Between a servo motor's coupling housing and the linear cylinder that it drives sits this plate, which passes the leg's force of up to 3.9 kN to four rods beside the motor. From the leg's axis, the rods stand at ±37 mm both ways and end in M8 studs 14 mm long. The cylinder has a 40 mm spigot, 3 mm long, and M5 screws at ±18.5 mm that enter from the motor's side; the coupling housing, 60 mm square, has a like spigot on the other face and M4 screws at ±24.75 mm, and must lie flat. Three cables, up to 3.8 mm thick and one of them with its plugs already fitted, pass 35 mm behind the axis and 20 to 27 mm to one side. Each machine takes six, or 60 a year.

In a pull, force enters at the M5 screws and leaves at the rods, so the plate bends. Half the load over 18.5 mm gives 36 N m, which is only about 20 MPa through the screw holes of a 15 mm plate. Its thickness is set by the threads instead: it takes the rods' M8 studs over their full 14 mm. Aluminium 6061 is strong enough, and mills fast in a batch of 60.

The outline is 92 mm square, which leaves 5 mm of metal outside the M8 threads. One 40 mm bore runs right through and takes both spigots, so cylinder and coupling share a centre without a second fit.

The M5 heads sink 5.5 mm into counterbores, below the face on which the coupling housing lies. The M4 threads are blind, 10 mm deep.

A slot of 58 × 7 mm lets the cables through. A gap 16 mm wide opens it to the edge, so they go in sideways, and the load cell's keeps its plugs on.

The part in build123d (millimetres):

```python
"""Cage top."""

import math
from build123d import *

LEAD_IN = 0.5  # chamfer of bores, spigots and shaft ends
PITCH = {4: 0.7, 5: 0.8, 6: 1, 8: 1.25, 10: 1.5, 16: 2}  # ISO 261, coarse
CLEAR = {4: 4.5, 5: 5.5, 6: 6.6, 10: 11}  # ISO 273, medium
COUNTERBORE = {5: 9, 6: 11}
PLATE, PLATE_T = 92, 15
TIE_AT = 37
TIE_THREAD = 8
PLATE_BORE = 40
SENSOR_SLOT_L, SENSOR_SLOT_W, SENSOR_Y = 58, 7, -35  # cable way
LEAD_GATE = 16  # opens the cable way to the plate's edge, so that a lead goes in with its plug on
MOTOR_PCD = 70
MOTOR_SCREW = 4
MOTOR_TAP = 10
MOTOR_HOLE_AT = MOTOR_PCD / 2 / math.sqrt(2)
BARREL_SCREW = 5
BARREL_SEAT = 5.5
BARREL_HOLE_AT = 18.5
FLIP = Rot(180, 0, 0)


def square(x, y=None):
    return [(i * x, j * (y or x)) for i, j in ((1, 1), (-1, 1), (-1, -1), (1, -1))]


def spots(points, z, down=False):
    return Locations(*[Pos(x, y, z) * (FLIP if down else Pos()) for x, y in points])


BELOW, ABOVE = (Align.CENTER, Align.CENTER, Align.MAX), (Align.CENTER, Align.CENTER, Align.MIN)


def sink(d, mouth):
    Cone(d / 2, mouth / 2, (mouth - d) / 2, align=BELOW, mode=Mode.SUBTRACT)


def hole(d, depth, lead=0):
    Cylinder(d / 2, depth, align=BELOW, mode=Mode.SUBTRACT)
    if lead:
        sink(d, d + 2 * lead)


def tap_drill(d, depth, pitch=None):
    """Diameter and depth of the core hole for a blind thread."""
    pitch = pitch or PITCH[d]
    return round((d - pitch) * 10 + 0.01) / 10, depth + 2 * pitch


def tapped(d, depth, pitch=None):
    hole(d, depth)
    hole(*tap_drill(d, depth, pitch))


with BuildPart() as plate:
    Box(PLATE, PLATE, PLATE_T, align=ABOVE)
    with Locations(Pos(0, 0, PLATE_T), FLIP):
        hole(PLATE_BORE, PLATE_T, LEAD_IN)
    with spots(square(TIE_AT), 0, down=True):
        hole(TIE_THREAD, PLATE_T)
    with spots(square(BARREL_HOLE_AT), 0, down=True):
        hole(CLEAR[BARREL_SCREW], PLATE_T)
        hole(COUNTERBORE[BARREL_SCREW], BARREL_SEAT)
    with spots(square(MOTOR_HOLE_AT), 0, down=True):
        tapped(MOTOR_SCREW, MOTOR_TAP)
    with BuildSketch():
        with Locations((0, SENSOR_Y)):
            SlotOverall(SENSOR_SLOT_L, SENSOR_SLOT_W)
            Rectangle(LEAD_GATE, PLATE / 2 + SENSOR_Y, align=(Align.CENTER, Align.MAX))
    extrude(amount=PLATE_T, mode=Mode.SUBTRACT)

result = plate.part
```
